Two parallel plates on each side of an indoor rover carry a front wheel's gear motor and a swinging bogie; one shape must serve all four places, 4,000 a year. From the bogie's pivot, a 5.8 mm journal, the front axle is 173 mm ahead and 56.6 mm down, and M3 bracket screws sit 33 and 89 mm ahead, 18.9 and 29.9 mm up, under a deck at 36.9 mm. The gear motor, 22.4 mm wide, rises rearward at 45° from the axle; along that line it has a 5.5 mm shaft, a 4 mm boss at 11.25 mm, M3 screws at 20.4 mm, 8.75 mm to each side, and a 3.6 mm wide hook at 32 mm. A 3.3 mm peg, 10 mm above the pivot, must stop at 28° each way with up to 86 N; the axle brings up to 36 N, and between 25 and 85 mm ahead the swinging drive needs the space below pivot level.

Every interface is a hole in one plane, so the plate is laser-cut from 3 mm acrylic. The motor's openings are symmetrical about the leg, and the plate can be turned over for the other side.

A level beam, 34 mm deep, runs under the deck with 1 mm to spare. Its lower edge is 1.9 mm above pivot level, which leaves the drive its space. One leg slopes down to the axle and a short one to the pivot. With 36 N at the axle, 84 mm from the nearest screws, the beam bends with about 3,020 / 505 = 6 MPa at their holes. The inside corner 1.5 mm ahead of them is worse off: 36 x 82.5 / 578 = 5.1 MPa, which its small radius raises about threefold, to some 15 MPa. Cast acrylic breaks near 70 MPa, so it holds.

The front leg narrows to 25 mm at the gearbox. The peg runs in a 3.8 mm wide arc whose ends are the stops; 86 N on 3.3 x 3 mm is 9 MPa, and at least 5 mm of acrylic remains around the arc. The pivot hole is 6 mm. The inside corners under the beam have a 0.5 mm radius, because acrylic cracks from sharp ones. Two 4.2 mm holes above the hook are left for extra leads.

The part in build123d (millimetres):

```python
"""Arm plate.

The origin is the pivot; x points to the rear and y up.
FRONT_Y, PIVOT_Y and STATIONS count from the deck's middle; AXLE_Z, PIVOT_Z, ARM_TOP and BRACKET_SCREW_Z count from the floor.
"""

import math
from collections import namedtuple
from build123d import *

SHEET = 3  # cast acrylic
SHEET_MAX = 3.3  # the thickest sheet of a lot
M3_FREE = 3.4
PLAY = 0.2  # running fits between moulded pieces, on the diameter
CUT_PLAY = 0.3  # slots in sheet and film
WHEEL_D = 65
AXLE_Z = WHEEL_D / 2
LEG_SLOPE = 45
BOGIE_LEG = 80  # pivot to axle
BOGIE_SPAN = BOGIE_LEG * math.cos(math.radians(LEG_SLOPE))
BOGIE_RISE = BOGIE_LEG * math.sin(math.radians(LEG_SLOPE))
FRONT_Y = -112
PIVOT_Y = 61
PIVOT_Z = AXLE_Z + BOGIE_RISE
BOGIE_SWING = 28  # each way: the middle motor stays clear of the arm, and no axle passes under the pivot
STATIONS = (-28, 28)  # y of the brackets
LEG_W, ANKLE_W = 34, 25
TOE, TOE_R = 12, 5
ANKLE_END = 26.5
ARM_TOP, ARM_R = 125, 10
CROTCH_R = 0.5  # acrylic cracks from a sharp inside corner
SHAFT_HOLE = 7.5
BOSS_SLOT = (8, 4.5)
HOOK_SLOT = (6.5, 4, 1.2)  # length, width, corner
LEAD_HOLE, LEAD_HOLE_AT, LEAD_HOLE_PITCH = 4.2, 46.5, 11.5
PIVOT_HOLE = 6
STOP_AT, STOP_HOLE = 10, 3.5  # above the pivot, in the bogie; the stop peg sits in it
STOP_SLOT_W = STOP_HOLE + CUT_PLAY  # an arc in the arm plates
BRACKET_SCREW_Z = (119, 108)
BOX_T = 18.8
FIX_AT, FIX_PITCH = 20.4, 17.5
FIX_HOLES = [(FIX_AT, side * FIX_PITCH / 2) for side in (1, -1)]
HOOK_AT = 32
MODULE = 0.5
Gear = namedtuple("Gear", "teeth shift addendum dedendum")  # in modules; two of the motor's gears set the boss's distance from the shaft
THIRD_PINION, OUTPUT = Gear(12, 0.3, 1, 1.3), Gear(33, -0.3, 1.1, 1.2)
PIN_AT = MODULE * (THIRD_PINION.teeth + OUTPUT.teeth) / 2
SHIM_T = 0.2  # a shim between arm and bogie at the pivot
ARM_INSIDE = 39
ARM_X = (ARM_INSIDE, ARM_INSIDE + SHEET + BOX_T)
PIVOT_PLAY = 0.25  # beside a plate at the pivot
BOGIE_SHIFT = SHEET_MAX + SHIM_T + PIVOT_PLAY
BOGIE_X = tuple(x + BOGIE_SHIFT for x in ARM_X)
STOP_PEG_D = STOP_HOLE - PLAY
LEGS = {  # axle's y, the way up the leg, the inner plate's x
    "front": (FRONT_Y, LEG_SLOPE, ARM_X[0]),
    "middle": (PIVOT_Y - BOGIE_SPAN, LEG_SLOPE, BOGIE_X[0]),
    "rear": (PIVOT_Y + BOGIE_SPAN, 180 - LEG_SLOPE, BOGIE_X[0]),
}


def polar(radius, angle):
    return radius * math.cos(math.radians(angle)), radius * math.sin(math.radians(angle))


def corners_at(sketch, points):
    return [sketch.vertices().sort_by_distance((*point, 0))[0] for point in points]


def leg_place(leg):
    """A leg's axle and direction in its plate, whose origin is the pivot."""
    y, angle, _ = LEGS[leg]
    return Location((y - PIVOT_Y, -BOGIE_RISE), angle)


def leg_edge(leg, side):
    """The corners of one edge of a leg, from the toe up."""
    step = (LEG_W - ANKLE_W) / 2
    points = [(-TOE, ANKLE_W / 2), (ANKLE_END, ANKLE_W / 2), (ANKLE_END + step, LEG_W / 2)]
    return [tuple((leg_place(leg) * Pos(u, side * v)).position)[:2] for u, v in points]


def motor_openings():
    """What a leg needs for a TT gear motor: shaft, boss, strap hook, screws and leads."""
    with BuildSketch() as openings:
        Circle(SHAFT_HOLE / 2)
        with Locations((PIN_AT, 0)):
            SlotOverall(*BOSS_SLOT)
        with Locations((HOOK_AT, 0)):
            RectangleRounded(*HOOK_SLOT, rotation=90)
        with Locations(*FIX_HOLES):
            Circle(M3_FREE / 2)
        with Locations((LEAD_HOLE_AT, 0)), GridLocations(0, LEAD_HOLE_PITCH, 1, 2):
            Circle(LEAD_HOLE / 2)
    return openings.sketch


upper, lower = leg_edge("front", 1), leg_edge("front", -1)
top, bottom = ARM_TOP - PIVOT_Z, ARM_TOP - LEG_W - PIVOT_Z
tip_upper, tip_lower = polar(LEG_W / 2, 90 - LEG_SLOPE), polar(LEG_W / 2, 270 - LEG_SLOPE)

def rise(point, level, way):
    return point[0] + way * (level - point[1]) / math.tan(math.radians(LEG_SLOPE)), level

shoulders = [rise(upper[-1], top, 1), rise(tip_upper, top, -1)]
crotches = [rise(tip_lower, bottom, -1), rise(lower[-1], bottom, 1)]
stop_angle = BOGIE_SWING - math.degrees((STOP_SLOT_W - STOP_PEG_D) / 2 / STOP_AT)
with BuildPart() as plate:
    with BuildSketch() as outline:
        with BuildLine():
            Polyline(tip_lower, *crotches, *lower[::-1], *upper, *shoulders, tip_upper)
            ThreePointArc(tip_upper, polar(LEG_W / 2, -LEG_SLOPE), tip_lower)
        make_face()
        fillet(corners_at(outline, shoulders), ARM_R)
        fillet(corners_at(outline, crotches), CROTCH_R)
        fillet(corners_at(outline, [upper[0], lower[0]]), TOE_R)
        with Locations(leg_place("front")):
            add(motor_openings(), mode=Mode.SUBTRACT)
        Circle(PIVOT_HOLE / 2, mode=Mode.SUBTRACT)
        with BuildLine(mode=Mode.PRIVATE):
            swing = CenterArc((0, 0), STOP_AT, 90 - stop_angle, 2 * stop_angle)
        SlotArc(swing, STOP_SLOT_W, mode=Mode.SUBTRACT)
        with Locations(*[(y - PIVOT_Y, z - PIVOT_Z) for y in STATIONS for z in BRACKET_SCREW_Z]):
            Circle(M3_FREE / 2, mode=Mode.SUBTRACT)
    extrude(amount=SHEET, dir=(0, 0, 1))

result = plate.part
```
